We need the arm that links a castor's wheel to its spring, 1,600 a year. Datum: the pivot, x toward the wheel, z up.

The M12 wheel axle is at x = 52.5, z = -9.5. Between the arm's sides go the wheel hub and two guard discs, 62.56 wide in all, clamped by the axle nut. The arm pivots in a fork 74.48 wide inside, on two flanged bushes 15 x 17 x 9 with flanges 1 thick.

At x = -67 an upright 14 mm rod is pulled down by the arm's tail, through a cross bar of 25 diameter and 61 length beneath it. The bar's ends are stepped on top, 6.5 long and 7.5 deep, to clear the arm's bends. At rest the tail meets the fork's floor, whose underside is at z = 9.5 from x = -91 to -40. The arm swings 9.5 degrees, tail down, while the rod stays upright.

The wheel pushes up with 6.8 kN, as three of the four may have to carry the full table. Grit gets in and nobody will grease it.

The widths nearly settle the section. A fork of 74.48 less two flanges and 0.2 of play a side leaves 72.08 outside. In 4.76 mm plate the inside is then 62.56, which suits the wheel. So it is a folded U in S355, open downward, with its web at the tail as both stop and rod seat.

The rod pulls with 6.8 x 52.5 / 67 = 5.3 kN. The weakest place is the neck beside the web's end, where the cheeks are about 22.7 high: some 210 MPa. I keep the bend relief there only 2.4 deep, because a deeper one would cut into that height.

The web's hole is 16, so the 14 rod stays free as the arm tilts. The cheeks end in a 25 radius round the 12.3 axle holes. The 17 bush seats are reamed in line after folding, since bending would throw them out. They are masked from the zinc.

The part in CadQuery (millimetres):

```python
"""Rocker. Heights count from the floor, so the pivot, the brief's datum, is at z = 72."""

import math

import cadquery as cq

CASTOR_T = 4.76
PLAY = 0.2  # a side, between a bush's flange and the fork
WHEEL_R = 62.5
AXLE, PIVOT = (52.5, WHEEL_R), (0, 72)
AXLE_HOLE = 12.3
BUSH_OD = 17
BUSH_WALL = 1
FORK_W = 84
FORK_LEG = 60
FORK_IN = FORK_W - 2 * CASTOR_T
ROCKER_W = FORK_IN - 2 * (BUSH_WALL + PLAY)
FLOOR_X = (-91, -40)
FLOOR_Z = 81.5
CASTOR_BEND = 7 + CASTOR_T  # outside radius of the folds; inside it is 7, about 1.5 t, as S355 may crack in tighter ones
ROCKER_R = 25
ROCKER_TAIL_Z = 54
ROCKER_BELLY = (8, 37.5)
ROCKER_CORNER = 8
ROD_X = -67
WEB_HOLE = 16

(tail, heel), leg, bend = FLOOR_X, FORK_LEG / 2, FLOOR_Z - CASTOR_BEND
low, high = WHEEL_R - ROCKER_R, WHEEL_R + ROCKER_R
side = ROCKER_W / 2


def make_cheek():
    """The cheek on the +y side, with its axle and pivot holes."""
    corners = [(tail, ROCKER_TAIL_Z), ROCKER_BELLY, (-leg, high)]
    return (
        cq.Workplane("XZ", origin=(0, side, 0))
        .moveTo(tail, bend)
        .lineTo(tail, ROCKER_TAIL_Z)
        .lineTo(*ROCKER_BELLY)
        .lineTo(AXLE[0], low)
        .threePointArc((AXLE[0] + ROCKER_R, WHEEL_R), (AXLE[0], high))
        .lineTo(-leg, high)
        .lineTo(-leg, bend)
        # bend relief, kept shallow for the cheek's strength
        .threePointArc(((heel - leg) / 2, bend - CASTOR_T / 2), (heel, bend))
        .close()
        .moveTo(*AXLE)
        .circle(AXLE_HOLE / 2)
        .moveTo(*PIVOT)
        .circle(BUSH_OD / 2)
        .extrude(CASTOR_T)
        .edges("|Y")
        .filter(lambda e: any(math.hypot(e.Center().x - x, e.Center().z - z) < 0.01 for x, z in corners))
        .fillet(ROCKER_CORNER)
    )


def make_fold():
    """Half of the web, from the middle to the end of the bend on the +y side."""
    y = side - CASTOR_BEND
    inside = CASTOR_BEND - CASTOR_T
    c = math.sqrt(0.5)
    return (
        cq.Workplane("YZ", origin=(tail, 0, 0))
        .moveTo(0, FLOOR_Z)
        .lineTo(y, FLOOR_Z)
        .threePointArc((y + CASTOR_BEND * c, bend + CASTOR_BEND * c), (side, bend))
        .lineTo(side - CASTOR_T, bend)
        .threePointArc((y + inside * c, bend + inside * c), (y, FLOOR_Z - CASTOR_T))
        .lineTo(0, FLOOR_Z - CASTOR_T)
        .close()
        .extrude(heel - tail)
    )


half = make_fold().union(make_cheek())
rod_hole = cq.Workplane("XY", origin=(ROD_X, 0, FLOOR_Z)).circle(WEB_HOLE / 2).extrude(-CASTOR_T)
rocker = half.union(half.mirror("XZ")).cut(rod_hole)

result = rocker
```
